Each electroporation cuvette needs an electrical contact on either side, and this is that piece. Take x from the cuvette's centre line and z from the plane where a spring pin touches the contact from below.

The electrode is a flat upright face at x 2.5, 10 mm wide, from z 2.5 to 20.5. The pin, 2 mm in diameter, pushes up at x 6.8 with 1.4 N. The plastic holder has a chamber from x 1.8 to 7.6, 17.8 high and narrowing from 8.4 to 6.5 mm in width. Outside it, two bosses at x 14, 4.5 mm to either side, take 2.2 mm screws.

The cuvette slides in from above by hand; both contacts together may resist with 5 N. Pulses reach 50 A for 100 µs. Four per instrument makes 4,000 a year.

The piece must be spring and conductor at once, so it is phosphor bronze, 0.5 mm thick, laser-cut, formed on a multi-slide and gold plated.

A flat foot, 6 x 15 mm with two 2.4 mm holes, is screwed to the bosses. From it a 6 mm wide strip runs over the pin, turns up and leans toward the cuvette. Its knee touches the electrode at z 12.3. Above that the tip flares away, so the cuvette slides past it. Bends have a 1.2 mm inside radius, generous for this sheet.

Unloaded, the knee stands 0.5 mm inside the electrode's face. Bending the leaf back takes about 3.5 N. At its root that is 3.5 x 12 = 42 N mm, or about 170 MPa, which spring-hard bronze stands. With friction of 0.2 two leaves resist with 1.4 N once the cuvette is past the knee.

Getting there takes more, and that sets the 0.5 mm. The worst point lies on the knee's curve, where it stands 25° from upright and the leaf is pushed back 0.36 mm, with 2.5 N. With 11° for friction that is 2.5 x tan 36° = 1.8 N a leaf, or 3.6 N for both, within the 5 N. A knee 0.8 mm inside the face would miss the limit. Where the flare runs into it, 32° from upright, the leaf would already be pushed back 0.54 mm, with 3.7 N. That is 3.7 x tan 43° = 3.5 N a leaf, or 7 N for both, 2 N too much.

CAD program (FreeCAD, mm):

```python
"""Cuvette contact. A foot that a pin presses from below, and a leaf that bears on the cuvette's electrode."""

import FreeCAD as App
import Part
from FreeCAD import Vector

STEM = (5, 10)
CONTACT_SCREW_X, CONTACT_SCREW_Y = 14, 4.5  # the heads pass on either side of the pins
LEAF_T, LEAF_R, LEAF_W, LEAF_TOUCH, LEAF_PRESS = 0.5, 1.2, 6, 12.5, 0.5  # with a press of 0.8 the cuvette goes in too hard
PAD_X = 6.8


def bent(thick, radius, *middle):
    """The section of bent sheet whose middle runs through the points. All bends turn right."""
    points = [Vector(x, 0, z) for x, z in middle]
    # normals towards the inside of the bends
    normals = [Vector(b.z - a.z, 0, a.x - b.x).normalize() for a, b in zip(points, points[1:])]
    middle_r = radius + thick / 2
    sides, starts, ends = [], [], []
    for r in (radius, radius + thick):
        start = points[0] + normals[0] * (middle_r - r)
        end = points[-1] + normals[-1] * (middle_r - r)
        starts.append(start)
        ends.append(end)
        side = []
        for corner, n1, n2 in zip(points[1:], normals, normals[1:]):
            centre = corner + (n1 + n2) * (middle_r / (1 + n1.dot(n2)))
            p1 = centre - n1 * r
            p2 = centre - (n1 + n2).normalize() * r
            p3 = centre - n2 * r
            side += [Part.LineSegment(start, p1).toShape(), Part.Arc(p1, p2, p3).toShape()]
            start = p3
        side.append(Part.LineSegment(start, end).toShape())
        sides.append(side)
    inner, outer = sides
    first, last = Part.LineSegment(*starts).toShape(), Part.LineSegment(*ends).toShape()
    return Part.Face(Part.Wire(inner + [last] + outer[::-1] + [first]))


def across(side_view, half):
    """A side view drawn out to both sides."""
    return side_view.translated(Vector(0, -half, 0)).extrude(Vector(0, 2 * half, 0))


knee = STEM[0] / 2 - LEAF_PRESS + LEAF_T / 4
leaf = across(bent(LEAF_T, LEAF_R, (CONTACT_SCREW_X, LEAF_T / 2), (PAD_X - 1.6, LEAF_T / 2), (knee, LEAF_TOUCH), (knee + 2.4, LEAF_TOUCH + 3.8)), LEAF_W / 2)

foot_w = 2 * CONTACT_SCREW_Y + LEAF_W
foot = Part.makeBox(LEAF_W, foot_w, LEAF_T, Vector(CONTACT_SCREW_X - LEAF_W / 2, -foot_w / 2, 0))
foot = foot.makeFillet(1, [e for e in foot.Edges if abs(e.BoundBox.ZLength - LEAF_T) < 1e-3])

contact = leaf.fuse(foot).removeSplitter()
for side in (-1, 1):
    contact = contact.cut(Part.makeCylinder(2.4 / 2, LEAF_T + 2, Vector(CONTACT_SCREW_X, side * CONTACT_SCREW_Y, -1)))

result = contact
Part.show(result)
```
